Trays for fibre splices, two stacked in each box, 10,000 a year. Each holds 12 heat-shrink sleeves, 60 x 2.4 mm, though some installers use 40 mm ones, plus the spare fibre on both sides of every splice. The fibre must not bend tighter than 30 mm radius.

Datum: the middle of the tray's underside, in mm. Two M3 studs pass through at x ±20, y 0. The room is 154 in x and 110 in y, and two trays together may be 24 high. The next tray or a flat cover lies on top and must not touch the fibres. Pigtails and cable tubes come in at the corners along x, and the tubes need tying down with 2.5 x 1 cable ties.

Splices are pressed in and lifted out by finger. The box stands among live equipment, so choose a flame-retardant plastic.

The bend limit sets the layout. Fibre runs in a lane about 46 mm from the middle line and turns back into its sleeve. The sleeves lie in two groups of six, none nearer the middle than 16.5 mm, so the tightest turn is (46 + 16.5) / 2 = 31 mm. The free middle takes the two stud bosses.

The tray is 150 x 104 x 11 mm, moulded in flame-retardant ABS with 1.8 mm walls. An oval wall guides the spare fibre, and a port is open at each corner, with a bridge for a tie.

Each sleeve snaps into two combs 14 mm apart, close enough to hold a 40 mm sleeve too. The slots are 2.6 mm wide, with 0.2 mm beads that keep the sleeve down.

Six tabs hold the coil under the rim. The floor is open below tabs, bridges and slots, so steel rises through it to form them and the mould needs no side cores.

The model, in FreeCAD:

```python
"""Splice tray. Oval track for spare fibre, a port with a tie bridge at each corner, and combs for 12 sleeves."""

import math

import FreeCAD as App
import Part
from FreeCAD import Vector

CLEAR = {3: 3.4, 4: 4.5}  # clearance holes
DRAFT = 1
WALL = 1.8
TRAY_L, TRAY_W, TRAY_H, TRAY_R, TRAY_CORNER = 150, 104, 11, 45, 4
TRAY_BOSSES, BOSS_D = [(-20, 0), (20, 0)], 7
PORT_Y, TIE_X, TIE_Y = 40, 69, 44
TIE_BRIDGE, TIE_TUNNEL = (7, 3.5, 2.7), (3.5, 9, 3)  # for ties 2.5 x 1
TIES = [(sx * TIE_X, sy * TIE_Y) for sx in (-1, 1) for sy in (-1, 1)]
TAB_W, TAB_L, TAB_ROOT = 8, 11, 2.4
TABS = [*[(Vector(x, s * TRAY_W / 2, 0), -s * 90) for x in (-32, 32) for s in (-1, 1)],
        (Vector(-TRAY_L / 2, 0, 0), 0), (Vector(TRAY_L / 2, 0, 0), 180)]
SLEEVE_PITCH = 3.8
COMB_X, COMB_Y, COMB_SLOTS, COMB_L, COMB_H, SLOT_W = (-7, 7), 26, 6, 3, 6, 2.6  # both combs hold a sleeve of 40 too
BEAD, BEAD_Z = 0.2, 4.8
RIB_T, REST_X, REST_H, STOP_X, STOP_H = 1.6, (-20, 0, 20), 3, (-31.8, 31.8), 3.3  # ribs under the sleeves and beyond their ends
SLEEVE_Y = [s * COMB_Y + (i - (COMB_SLOTS - 1) / 2) * SLEEVE_PITCH for s in (-1, 1) for i in range(COMB_SLOTS)]
SLOTS = [(x, y) for x in COMB_X for y in SLEEVE_Y]
Z_AXIS = Vector(0, 0, 1)


def drafted_block(length, width, height, x=0, y=0, z=WALL, draft=DRAFT):
    """A block centred on x, y that stands on z and narrows upwards."""
    inset = height * math.tan(math.radians(draft))
    a, b = length / 2, width / 2
    block = Part.makeWedge(-a, 0, -b, inset - b, inset - a, a, height, b, b - inset, a - inset)
    return block.rotated(Vector(0, 0, 0), Vector(1, 0, 0), 90).translated(Vector(x, y, z))


def at_tabs(shape):
    """Copies of a shape at all the retaining tabs."""
    return [shape.rotated(Vector(0, 0, 0), Z_AXIS, angle).translated(pos) for pos, angle in TABS]


def tie_tunnel(x, y):
    """The room under a tie bridge, open through the tray's floor."""
    return drafted_block(*TIE_TUNNEL, x, y, z=0, draft=3)


def tab_window():
    """The room under a retaining tab, open through the tray's floor."""
    length = TAB_L - TAB_ROOT + 1.5
    height = TRAY_H - WALL
    room = drafted_block(length, TAB_W + 3, height, TAB_ROOT + length / 2, 0, z=0, draft=3)
    top_edges = [e for e in room.Edges if e.CenterOfMass.z > height - 0.01]
    return room.makeFillet(WALL / 2, [min(top_edges, key=lambda e: e.CenterOfMass.x)])


def sleeve_slot():
    """A slot of a comb, open through the tray's floor; its two beads hold the sleeve down."""
    y = SLOT_W / 2
    side = [(y + 0.08, -WALL), (y, BEAD_Z - 0.6), (y - BEAD, BEAD_Z),
            (y - BEAD, BEAD_Z + 0.2), (y, COMB_H)]
    outline = side + [(-py, pz) for py, pz in reversed(side)]
    points = [Vector(-COMB_L / 2, py, WALL + pz) for py, pz in outline]
    return Part.Face(Part.makePolygon(points + points[:1])).extrude(Vector(COMB_L, 0, 0))


wall_h = TRAY_H - WALL
inset = wall_h * math.tan(math.radians(DRAFT))

# oval track, open at the ports
corner_x, corner_y = TRAY_L / 2 - TRAY_R, TRAY_W / 2 - TRAY_R
points = [
    Vector(TRAY_L / 2 - WALL, 0, WALL),
    Vector(TRAY_L / 2, 0, WALL),
    Vector(TRAY_L / 2 - inset, 0, TRAY_H),
    Vector(TRAY_L / 2 - WALL + inset, 0, TRAY_H),
]
profile = Part.Face(Part.makePolygon(points + points[:1]))
straight = profile.translated(Vector(0, -corner_y, 0)).extrude(Vector(0, 2 * corner_y, 0))
bends = [
    profile.translated(Vector(0, s * corner_y, 0)).revolve(Vector(corner_x, s * corner_y, 0), Z_AXIS, s * 90)
    for s in (-1, 1)
]
between_ports = drafted_block(TRAY_L + 10, 2 * PORT_Y, wall_h)
track_end = straight.multiFuse(bends).removeSplitter().common(between_ports)
track = [track_end, track_end.rotated(Vector(0, 0, 0), Z_AXIS, 180)]

long_walls = [
    drafted_block(TRAY_L - 2 * TRAY_CORNER, WALL, wall_h, 0, s * (TRAY_W - WALL) / 2)
    for s in (-1, 1)
]
bosses = [
    Part.makeCone(BOSS_D / 2, BOSS_D / 2 - inset, wall_h, Vector(x, y, WALL))
    for x, y in TRAY_BOSSES
]

# the long walls' inner roots and the bosses' roots are rounded
tray = Part.makeBox(TRAY_L, TRAY_W, WALL, Vector(-TRAY_L / 2, -TRAY_W / 2, 0))
tray = tray.makeFillet(TRAY_CORNER, [e for e in tray.Edges if abs(e.CenterOfMass.z - WALL / 2) < 0.01])
tray = tray.multiFuse(track + long_walls + bosses).removeSplitter()
roots = []
for edge in tray.Edges:
    c = edge.CenterOfMass
    if abs(c.x) < TRAY_L / 4 and abs(c.y) < TRAY_W / 2 - 1 and abs(c.z - WALL) < 0.01:
        roots.append(edge)
tray = tray.makeFillet(WALL / 4, roots)

# retaining tabs
tab = drafted_block(TAB_L - WALL / 2, TAB_W, wall_h, (TAB_L + WALL / 2) / 2, 0)
tray = tray.multiFuse(at_tabs(tab)).removeSplitter()
tray = tray.cut(at_tabs(tab_window()))

# tie bridges
tray = tray.multiFuse([drafted_block(*TIE_BRIDGE, x, y) for x, y in TIES])
tray = tray.cut([tie_tunnel(x, y) for x, y in TIES])

# ribs and combs
ribs = []
for places, thick, height in ((REST_X, RIB_T, REST_H), (COMB_X, COMB_L, COMB_H), (STOP_X, RIB_T, STOP_H)):
    width = (COMB_SLOTS + 1) * SLEEVE_PITCH - SLOT_W
    ribs += [drafted_block(thick, width, height, x, s * COMB_Y) for x in places for s in (-1, 1)]
tray = tray.multiFuse(ribs).removeSplitter()
slot = sleeve_slot()
tray = tray.cut([slot.translated(Vector(x, y, 0)) for x, y in SLOTS])

# clearance holes for the studs
hole_r = CLEAR[3] / 2
hole_top_r = hole_r + TRAY_H * math.tan(math.radians(DRAFT))
tray = tray.cut([Part.makeCone(hole_r, hole_top_r, TRAY_H, Vector(x, y, 0)) for x, y in TRAY_BOSSES])

result = tray.removeSplitter()
Part.show(result)
```
